Between a handwheel and the worm of a valve gearbox runs a shaft that brings up to 20 Nm to the worm. From the worm's middle, it turns in two sleeves of 15 mm bore at 26.5 to 38.5 mm on either side, passes a 15 mm lip seal at 41 to 46 mm on the wheel's side, and ends on the other side before a cap whose inner face is at 40 mm. The worm, 15 mm in bore, is fixed by a 5 mm cross pin at 15.2 mm; the wheel's nave, also 15 mm, sits at 90 to 119 mm with a 5 mm cross pin at 100 mm, and a hand may pull on its rim with 270 N in a plane at 145 mm. The wheel's end is outdoors; 3,000 a year.

Bearings, seal, worm and nave all take 15 mm, so the shaft can be one plain diameter without a shoulder. That makes it a length of bright, cold-drawn C45 bar: faced, chamfered, cross drilled, countersunk, ground and zinc plated for the end that stands in the rain.

The pull on the rim bends the shaft all the way to the far sleeve, and most at the nearer one. 270 N acts 112 mm from the middle of the nearer sleeve; 30 Nm on this diameter gives about 93 MPa. The worm slides on with play, so it takes none of this bending over. At its pin hole 22 Nm are left. The worm's teeth bend the shaft too. The gearbox's rated 180 Nm, at the sector's pitch radius of 33.3 mm, push 5.4 kN along the worm, which the thrust bearings take, and through the 20° flanks 2.0 kN away from the sector; 20 Nm at the worm's 13.75 mm add 1.5 kN across. Together that is 2.4 kN sideways, half of it on each sleeve, and 21 Nm at the pin hole, 17.3 mm from the middle of the nearer sleeve. The hole and its countersinks cut the section modulus from 326 to about 140 mm³: where both loads bend the same way, 43 Nm make about 310 MPa, or 320 MPa with the 20 Nm of torque. Normalised C45 may yield at little more than 300 MPa, so the bar must be cold drawn; that yields above 400 MPa, and the shaft holds.

It is ground to 14.92 mm, so it slides through sleeves, worm and nave in one go. It is 158 mm long, from 1 mm short of the cap to the outer face of the nave. Chamfers of 1 mm at both ends spare the seal's lip. They are not enough: whichever way shaft and seal are put together, one of the pin holes passes under the lip too, and a sharp mouth can cut it. So the mouths of both holes are countersunk at 90° to 7 mm, and smoothed after grinding. A countersink of 6 mm would go 0.5 mm deep where the lip meets the hole, but take less than 0.1 mm off the sides of the mouth, where the round surface lies 0.4 mm lower; at 7 mm it takes 1 mm and nearly 0.6 mm. The two 5 mm pin holes stand at right angles to each other.

The part in CadQuery (millimetres):

```python
"""Input shaft."""

import cadquery as cq

LEAD_IN = 1
BOSS_X = 46
WORM_PIN_X = 15.2
CAP_T = 6
INPUT_D, INPUT_PLAY, PIN_D = 15, 0.08, 5
SINK_D = 7  # countersinks of the pin holes
WHEEL_X = 90
NAVE_L = 29
NAVE_PIN = 10
INPUT_START, INPUT_END = CAP_T + 1 - BOSS_X, WHEEL_X + NAVE_L

shaft = (
    cq.Workplane("XY", origin=(0, 0, INPUT_START))
    .circle((INPUT_D - INPUT_PLAY) / 2)
    .extrude(INPUT_END - INPUT_START)
    .edges("%CIRCLE")
    .chamfer(LEAD_IN)
)

worm_pin = (
    cq.Workplane("YZ", origin=(0, 0, WORM_PIN_X))
    .circle(PIN_D / 2)
    .extrude(INPUT_D, both=True)
)
wheel_pin = (
    cq.Workplane("XZ", origin=(0, 0, WHEEL_X + NAVE_PIN))
    .circle(PIN_D / 2)
    .extrude(INPUT_D, both=True)
)

# 90 degree countersinks, so that no pin hole cuts the seal's lip
sink_tip = (INPUT_D - INPUT_PLAY - SINK_D) / 2
for x, y, z in (
    (1, 0, WORM_PIN_X),
    (-1, 0, WORM_PIN_X),
    (0, 1, WHEEL_X + NAVE_PIN),
    (0, -1, WHEEL_X + NAVE_PIN),
):
    sink = cq.Solid.makeCone(
        0, PIN_D, PIN_D, cq.Vector(x * sink_tip, y * sink_tip, z), cq.Vector(x, y, 0)
    )
    shaft = shaft.cut(sink)

result = shaft.cut(worm_pin).cut(wheel_pin)
```
